- One piece inside a toy's abdomen that keeps the rear axles, speaker and switch down in the chassis, and carries the circuit board.
- Datum: x forward from the waist, y left, z up from the floor, in mm.
- Screw posts for 2.3 mm tapping screws end at z = 36: (-52, ±19.5), (-52, ±39.5), (-80, -35.6), (-84, 18.6).
- Rear axles: 2 mm pins, 12 long, across the toy at x = -52, y = ±30, z = 15. They lie in slots 2.1 wide, open at the top, in saddles that end at z = 19. The wheels between the saddles are 30 across, with a slot 7.2 wide.
- Speaker: top at z = 26, centred on (-91, 0).
- Switch: 12 × 6, top at z = 19.5, centred on (-80, -29.5), with legs in its middle.
- Board: 43 × 43, centred on (-82, 0), with screw holes at (-64, 18) and (-100, -18). Leads pass from below to above.
- Load: a child's lean can put 50 N upwards on one axle.
- 100,000 a year.

The axles decide this part: their slots are open, so a push on the toy's back above a rear wheel ends as a push up on the deck. Over each wheel, two stalks go down beside the wheel and end in tongues 1.8 wide that enter the slots and meet the pin at z = 16.

The stalks stand between two screws 20 mm apart. With 50 N on one wheel the plate bends with about 131 N mm. Two ribs 4 mm high on the 1.2 mm plate give some 14 mm³, so the stress is under 10 MPa, low for ABS. Each screw sees about 26 N.

A rib reaches down to the speaker, and two more press on the switch's ends, clear of its legs. Two bosses and two plain rests lift the board to z = 44.5. Windows in the plate let the leads through. It is moulded in one piece, parted through its plate, with all ribs and posts drawn straight up or down.

The model, in CadQuery:

```python
"""Deck."""

import math
import cadquery as cq

WALL = 1.2
DRAFT, RIB_DRAFT = 1.0, 0.6
PILOT = 1.85
CLEAR = 2.5
BOSS = 4.6
PIN = 2.0
REAR_X = -52
REAR_Y = 30
REAR_D = 30
SADDLE_TOP, STALK_WIDE, STALK_THICK = 19, 6, 2
BOARD_X = -82
BOARD_Z = 44.5
BOARD_SCREWS, BOARD_RESTS = [(18, 18), (-18, -18)], [(18, -18), (-18, 18)]
SPEAKER_X = -91
SPEAKER_Z = 21
SPEAKER_HIGH = 5
SWITCH_AT = (-80, -29.5, 13.5)
SWITCH_SIZE = (12, 6, 6)
DECK_Z, DECK_FLANGE, DECK_SCREWS = 36, 4, [*((REAR_X, side * y) for y in (39.5, 19.5) for side in (1, -1)), (SWITCH_AT[0], -35.6), (-84, 18.6)]


def tan(degrees):
    return math.tan(math.radians(degrees))


def rib(x, y, wide, long, z0, z1, draft=RIB_DRAFT):
    """A rib centred on x, y, wide by long at z0, narrowing by the draft toward z1."""
    less = 2 * abs(z1 - z0) * tan(draft)
    return (
        cq.Workplane("XY", origin=(x, y, z0))
        .rect(wide, long)
        .workplane(offset=z1 - z0)
        .rect(wide - less, long - less)
        .loft(ruled=True)
    )


def post(spot, d, z0, z1, draft):
    """A round post or hole, d across at z0, narrowing by the draft toward z1."""
    long = abs(z1 - z0)
    return cq.Workplane(obj=cq.Solid.makeCone(
        d / 2, d / 2 - long * tan(draft), long, cq.Vector(*spot, z0), cq.Vector(0, 0, math.copysign(1, z1 - z0))
    ))


def pilot(spot, mouth, floor):
    """A cored hole for a thread-forming screw."""
    return post(spot, PILOT, mouth, floor, RIB_DRAFT)


def make_deck():
    """Holds down the rear axles, the speaker and the switch, and carries the board."""
    top, saddle = DECK_Z + WALL, REAR_D / 2 + PIN / 2
    board = lambda spots: [(BOARD_X + x, y) for x, y in spots]
    front, rear, half = REAR_X + 3.8, REAR_X - 3.8, DECK_SCREWS[0][1] + 3
    plan = [
        (front, half), (rear, half), (rear, 21.5), (-103, 21.5), (-103, -21.5), (-87.5, -21.5),
        (-87.5, -38.5), (-72.5, -38.5), (-72.5, -21.5), (rear, -21.5), (rear, -half), (front, -half),
    ]
    deck = cq.Workplane("XY", origin=(0, 0, DECK_Z)).polyline(plan).close().extrude(WALL).edges("|Z").fillet(1.5)

    for x0, x1, y0, y1 in ((-86, REAR_X + 1, -14, 14), (-83, -77, -31, -19), (-99, -88.5, 3.5, 14), (-99, -88.5, -14, -3.5)):
        window = (
            cq.Workplane("XY", origin=((x0 + x1) / 2, (y0 + y1) / 2, DECK_Z))
            .rect(x1 - x0, y1 - y0)
            .extrude(WALL)
            .edges("|Z")
            .fillet(2)
        )
        deck = deck.cut(window)

    for y in (REAR_Y, -REAR_Y):  # a fork over each rear wheel, between two screws; its tongues go down the axle's slots
        for x in (REAR_X - 3, REAR_X + 3):
            deck = deck.union(rib(x, y - 0.25, 1.2, 23.5, top, top + DECK_FLANGE))
        deck = deck.union(rib(REAR_X, y, 1.2, 10, REAR_D + 1, DECK_Z, -RIB_DRAFT))
        for stalk in (y - 5, y + 5):
            for wide, foot in ((STALK_WIDE, SADDLE_TOP + 0.3), (PIN - 0.2, saddle)):
                deck = deck.union(rib(REAR_X, stalk, wide, STALK_THICK - 0.4, foot, DECK_Z, -RIB_DRAFT))

    for x in (SWITCH_AT[0] - 5.2, SWITCH_AT[0] + 5.2):
        deck = deck.union(rib(x, SWITCH_AT[1], 1.2, 4, SWITCH_AT[2] + SWITCH_SIZE[2], DECK_Z, -RIB_DRAFT))
    deck = deck.union(rib(SPEAKER_X, 0, 8, 1.2, SPEAKER_Z + SPEAKER_HIGH, DECK_Z, -RIB_DRAFT))

    for spot in board(BOARD_SCREWS):
        deck = deck.union(post(spot, BOSS, BOARD_Z, top, -RIB_DRAFT))
    for spot in board(BOARD_RESTS):
        deck = deck.union(post(spot, 2.4, BOARD_Z, top, -DRAFT))
    for spot in board(BOARD_SCREWS):
        deck = deck.cut(pilot(spot, BOARD_Z, top))
    screws = cq.Workplane("XY", origin=(0, 0, DECK_Z)).pushPoints(DECK_SCREWS).circle(CLEAR / 2).extrude(WALL)
    return deck.cut(screws)


result = make_deck()
```
